Ten a year are needed of a stop for the end of an overhead rail, on which a 12 kg robot rolls at 150 mm/s. Heights are from the rail's axis.

- The rail is a tube of 38 mm outside and 2 mm wall. It must not be drilled for the stop.
- The stop carries a rubber buffer, 20 mm across, with an M6 stud 10 mm long. The robot's plate meets it 55 mm below the axis.
- The buffer gives about 3 mm. With the motor still pushing at up to 21 N, the blow is about 130 N along the rail.
- About 30 mm of rail is free between the last hanging rod and the rail's end.
- The robot's box passes underneath, so nothing may reach lower than 80 mm.
- The stop comes off with one tool from above, to let the robot roll out.
- Damp greenhouse air.

A tube that may not be drilled calls for a clamp. The block is 16 mm thick, bored 38.2 mm, and slit 1.6 mm wide on one side only, so one M6 screw closes it. The screw is sunk from above, where a key reaches it. Of a preload of 3 kN, less than 500 N goes into bending the block shut on the tube. At a friction of 0.15, the two halves hold at least 2 × 0.15 × 2,500 = 750 N against a blow of 130 N.

A tail 24 mm wide reaches down 67 mm and holds the buffer's thread at 55. Where the tail leaves the body, the blow bends it by 130 × 29 = 3,800 N mm, or 3.7 MPa on 24 × 16 mm. Corners of 6 mm radius ease that root.

Milled 6061 plate suits ten pieces: outline and bore come from one side, then the screw's hole from above and the slit from the side. Small chamfers lead the bore onto the tube. An extruded tube may measure a few tenths over 38 mm, and in a bore of just 38 the loosened block would then not slide on or off by hand. So the bore is 0.2 mm over the tube as measured at its widest: 38.2 mm for a tube of 38. The tube is measured before the block is bored, and its size goes into the program as `RAIL_D`; the bore follows. To take up the play, the slit closes by about π × 0.2 = 0.6 mm of its 1.6.

The model, in CadQuery:

```python
"""End block. Slit clamp with a buffer, outside the last hanger; it comes off to let the robot roll from the rail."""

import cadquery as cq

PITCH = {2: 0.4, 2.5: 0.45, 3: 0.5, 4: 0.7, 5: 0.8, 6: 1, 8: 1.25}
CORE = {3: 2.5, 4: 3.3, 5: 4.2, 6: 5, 8: 6.8}  # tap drills
CLEAR = {2.5: 2.9, 3: 3.4, 4: 4.5, 5: 5.5, 6: 6.6, 8: 9}
THREAD = {3: 7, 4: 9.5, 6: 19}  # depths of blind threads
EDGE = 0.5  # lead-in chamfers
BOX_Z = 263.1
BOX_H = 112
CARRIER_T = 8
CARRIER_GAP = 25
CARRIER_Z = BOX_Z + BOX_H + CARRIER_GAP
RAIL_D = 38  # put in the tube as measured, at its widest
RAIL_Z = BOX_Z + 196
END_T = 16
END_X = (-26, 36)
END_TOP = 26
END_TAIL = -67
END_TAIL_W = 24
END_SLIT, END_SCREW_X, END_SEAT_Z, END_SEAT_D, END_R = 1.6, 27, 14, 11, 6
END_BORE = RAIL_D + 0.2  # lets the loosened block slide by hand
BUFFER_Z = CARRIER_Z + CARRIER_T / 2 - RAIL_Z


def tapped(work, d, depth=None):
    """A blind tapped hole at each current location, drilled three pitches deeper than its thread."""
    depth = depth or THREAD[d]
    return work.cboreHole(CORE[d], d, depth, depth + 3 * PITCH[d])


front = cq.Workplane("XZ", origin=(0, -END_T / 2, 0))

block = (
    cq.Workplane("XZ")
    .polyline([
        (END_X[0], END_TOP), (END_X[0], -END_TOP), (-END_TAIL_W / 2, -END_TOP), (-END_TAIL_W / 2, END_TAIL),
        (END_TAIL_W / 2, END_TAIL), (END_TAIL_W / 2, -END_TOP), (END_X[1], -END_TOP), (END_X[1], END_TOP),
    ])
    .close()
    .extrude(END_T / 2, both=True)
    .edges("|Y").filter(lambda e: abs(abs(e.Center().x) - END_TAIL_W / 2) < 0.01)
    .fillet(END_R)
    .edges("|Y and (<X or >X)")
    .fillet(END_R / 2)
)
block = (
    block.copyWorkplane(front)
    .hole(END_BORE)
    .edges(cq.selectors.RadiusNthSelector(-1))
    .chamfer(EDGE)
)
block = block.copyWorkplane(front).pushPoints([(0, BUFFER_Z)]).hole(6)
block = block.cut(cq.Workplane("XY").box(END_X[1], END_T, END_SLIT, centered=(False, True, True)))
block = (
    block.copyWorkplane(cq.Workplane("XY", origin=(END_SCREW_X, 0, END_TOP)))
    .cboreHole(CLEAR[6], END_SEAT_D, END_TOP - END_SEAT_Z, END_TOP)
)
block = tapped(block.copyWorkplane(cq.Workplane("XY", origin=(END_SCREW_X, 0, 0))), 6)

result = block
```
